Carries three swinging blades under a robotic mower at 2,800 rpm, in either direction. Make 50,000 a year.

Heights are measured down from the underside of the drive hub's flange.
- Hub: flange 41 mm across, with a spigot 15.8 mm across and 2.5 mm long. Three M4 threads on a 30 mm circle take screws from below, with heads 2.2 mm high.
- Blades: each pivots on an M4 shoulder screw at 63.5 mm radius, 120° apart. The screw's shoulder seats 11.8 mm down, on a metal insert 5 mm across and 6 mm long, whose knurl is melted into the disc.
- Blades reach 26 mm from their pivots and must be able to swing right in under the disc.
- A fixed roof lies 1.6 mm above the flange's underside, outside 60 mm radius.
- Each blade pulls outward with 16 N. Peak torque is 0.3 N·m. Stones strike the blades.

The blades pivot 11.8 mm below the hub's flange, and a flat disc would need a long boss down to each pivot. So the disc is a dish: its middle is raised 8.8 mm, and the blades swing under a plain rim. The hub's screw heads end 6.6 mm above the plane of that rim.

PA6-GF30 takes stone knocks, weighs little at speed, and moulds dish, ribs and bosses at once. The plate is 3 mm thick. The disc is 150 mm across, so it covers the pivots and the screw heads at 63.5 mm radius.

- **Stiffness:** a rim 6 mm high and six radial ribs on top. Three of the ribs run through the blade bosses and carry the 16 N pulls inward.
- **Bosses:** 10.5 mm across at the top, with 5 mm holes 7.2 mm deep for the inserts. They are closed above, so clippings can't pack in from there.
- **Hub seat:** a 16 mm bore on the spigot and three 4.5 mm holes. At 0.3 N·m each screw's joint carries 0.3 / (3 × 0.015) = 7 N.

CAD program (OpenSCAD, mm):

```openscad
// Blade disc. z runs up; the underside of the hub's flange is at z = 53.

$fn = 96;
eps = 0.01;

THICK = 3;
DRAFT = 1;
FINE_DRAFT = 0.6;
CLEAR_4 = 4.5;

CUT_Z = 40;
BLADES = 3;
PIVOT_R = 63.5;
PIVOT_LONG = 1.2;
DISC_R = 75;
DISC_Z = CUT_Z + PIVOT_LONG;
DISC_HUB_Z = 53;
DISC_BOLT_R = 15;

function unit(v) = v / norm(v);

// The arc of radius r that rounds the corner p between its neighbours a and b.
function corner(a, p, b, r, steps = 12) =
    let (
        u = unit(a - p),
        v = unit(b - p),
        half = acos(u * v) / 2,
        c = p + unit(u + v) * r / sin(half),
        from = p + u * r / tan(half) - c,
        start = atan2(from.y, from.x),
        sweep = sign(u.y * v.x - u.x * v.y) * (180 - 2 * half)
    )
    [for (k = [0:steps]) c + r * [cos(start + sweep * k / steps), sin(start + sweep * k / steps)]];

function flat(p) = [p[0], p[1]];

// A flat face through [u, v] or [u, v, corner radius].
module outline(points) {
    n = len(points);
    polygon([
        for (i = [0:n - 1])
            each len(points[i]) > 2
                ? corner(flat(points[(i + n - 1) % n]), flat(points[i]), flat(points[(i + 1) % n]), points[i][2])
                : [points[i]]
    ]);
}

// A solid of revolution about z through [r, z].
module turned(points) {
    rotate_extrude($fn = 360) outline(points);
}

// A round peg, d across at its tip z1 and wider toward its root z0.
module peg(d, z0, z1, draft = DRAFT) {
    translate([0, 0, z0])
        cylinder(h = z1 - z0, r1 = d / 2 + (z1 - z0) * tan(draft), r2 = d / 2);
}

// A hole, d across above its chamfered mouth z0, that runs up to z1.
module bore(d, z0, z1, lead = 0.4) {
    translate([0, 0, z0 - eps])
        cylinder(h = z1 - z0 + eps, d = d);
    translate([0, 0, z0 - eps])
        cylinder(h = lead + eps, r1 = d / 2 + lead + eps, r2 = d / 2);
}

// A rib along x from a to b that stands on z0 and narrows toward z1.
module rib(a, b, z0, z1, root = 2) {
    long = b - a;
    inset = 2 * (z1 - z0) * tan(FINE_DRAFT);
    translate([(a + b) / 2, 0, z0])
        linear_extrude(height = z1 - z0, scale = [(long - inset) / long, (root - inset) / root])
            square([long, root], center = true);
}

module disc() {
    difference() {
        union() {
            turned([
                [8, DISC_HUB_Z - THICK],
                [24, DISC_HUB_Z - THICK, 4],
                [46, DISC_Z, 12],
                [DISC_R, DISC_Z],
                [DISC_R - 0.2, DISC_Z + 6],
                [DISC_R - 2.2, DISC_Z + 6],
                [DISC_R - 2.4, DISC_Z + THICK, 1],
                [46.6, DISC_Z + THICK, 9],
                [24.6, DISC_HUB_Z, 7],
                [8, DISC_HUB_Z]
            ]);

            for (k = [0:BLADES - 1])
                rotate([0, 0, 360 * k / BLADES])
                    translate([PIVOT_R, 0, 0])
                        peg(10.5, DISC_Z + 1, DISC_Z + 9);

            // Ribs, kept above the underside of the disc
            intersection() {
                union()
                    for (a = [0:60:300])
                        rotate([0, 0, a])
                            rib(36, DISC_R - 1, DISC_Z + 2, DISC_Z + 5.9);
                turned([
                    [0, 60],
                    [0, DISC_HUB_Z - 1],
                    [24, DISC_HUB_Z - 1],
                    [46, DISC_Z + 2],
                    [DISC_R, DISC_Z + 2],
                    [DISC_R, 60]
                ]);
            }
        }

        for (k = [0:BLADES - 1])
            rotate([0, 0, 360 * k / BLADES])
                translate([PIVOT_R, 0, 0])
                    bore(5, DISC_Z, DISC_Z + 7.2, 0.2);

        for (a = [60, 180, 300])
            rotate([0, 0, a])
                translate([DISC_BOLT_R, 0, DISC_HUB_Z - THICK - eps])
                    cylinder(h = THICK + 2 * eps, d = CLEAR_4);
    }
}

disc();
```
